The wrist of a small robot arm needs a bracket that turns on the yaw actuator and carries the roll servo. Origin is the yaw axis; x points toward the tool, y to one side. All three units lie against the bracket's underside.

The yaw output is 24 mm across, with four M3 threads 8 mm deep on a 14 mm circle at 45 degrees. The roll servo has M3 threads 8 mm deep at x = 39 and 63, y = 4 and 38. Its axis runs along y = 0, 17 mm below the bracket, and its horn is at x = 76. A junction box has M3 threads at (61, 54) and (61, 82), and an 8 mm cable enters it from above at (61, 68). The tool flange at x = 86 carries 5 kg, centred up to 30 mm further out, and the roll servo stalls at 9 N m. Five a year.

All three units have their threads in one plane, so a flat plate joins them without a bend or a weld. I laser-cut it from 4.76 mm 7075 and drill it in a jig.

It is an L: a 26 mm wide tongue over the yaw output, then a side arm out to the junction box. The tongue works hardest. 49 N at a 111 mm lever bends it at the front pair of yaw screws, where 19 mm of width is left: 5.4 N m over 72 mm³ is 75 MPa. A stalled roll servo twists it with 9 N m, about 70 MPa of shear at the same place. Both are far below what 7075 bears.

An M3 x 12 reaches 7.2 mm into the yaw output's 8. A 14 mm hole passes the cable with room to move. The window between the roll servo's screws removes metal that carries little.

The model, in CadQuery:

```python
"""Wrist crossbar. Turns on the yaw actuator; the roll servo and the loom's junction box hang under it."""

import math
import cadquery as cq

PLATE = 4.76
CLEAR = {2.5: 2.9, 3: 3.4, 4: 4.5, 5: 5.5, 6: 6.6}
HAND = 86
BOX_SERVO_SCREWS = [(x, z) for x in (4, 38) for z in (-13, -37)]  # in both its sides
SERVO_OUTPUT_PCD = 14
CROSSBAR = [(-13, -13), (76, -13), (76, 88), (46, 88), (33, 44), (33, 20), (24, 13), (-13, 13)]  # forward, and to the side
CROSSBAR_WINDOW = [(39, 11), (70, 11), (70, 31), (39, 31)]
WRIST_BOX_AT = (61, 68)
WRIST_BOX_SCREW = 14
WRIST_BOX_ENTRY = 14
FLANGE_T = 10


def turned_by(point, angle):
    c, s = math.cos(math.radians(angle)), math.sin(math.radians(angle))
    return (point[0] * c - point[1] * s, point[0] * s + point[1] * c)


def bolt_circle(pcd, count, start=0):
    return [turned_by((pcd / 2, 0), start + 360 * k / count) for k in range(count)]


def opposite(x, y):
    return [(x, y), (-x, -y)]


def shifted(points, dx, dy=0):
    return [(x + dx, y + dy) for x, y in points]


ROLL_SERVO_SCREWS = [(HAND - FLANGE_T + z, x) for x, z in BOX_SERVO_SCREWS]
WRIST_BOX_SCREWS = shifted(opposite(0, WRIST_BOX_SCREW), *WRIST_BOX_AT)

window = cq.Workplane("XY").polyline(CROSSBAR_WINDOW).close().extrude(PLATE).edges("|Z").fillet(4)

bar = (
    cq.Workplane("XY")
    .polyline(CROSSBAR)
    .close()
    .extrude(PLATE)
    .edges("|Z")
    .fillet(5)
    .cut(window)
    .pushPoints([*bolt_circle(SERVO_OUTPUT_PCD, 4, 45), *ROLL_SERVO_SCREWS, *WRIST_BOX_SCREWS])
    .circle(CLEAR[3] / 2)
    .cutThruAll()
    .pushPoints([WRIST_BOX_AT])
    .circle(WRIST_BOX_ENTRY / 2)
    .cutThruAll()
)

result = bar
```
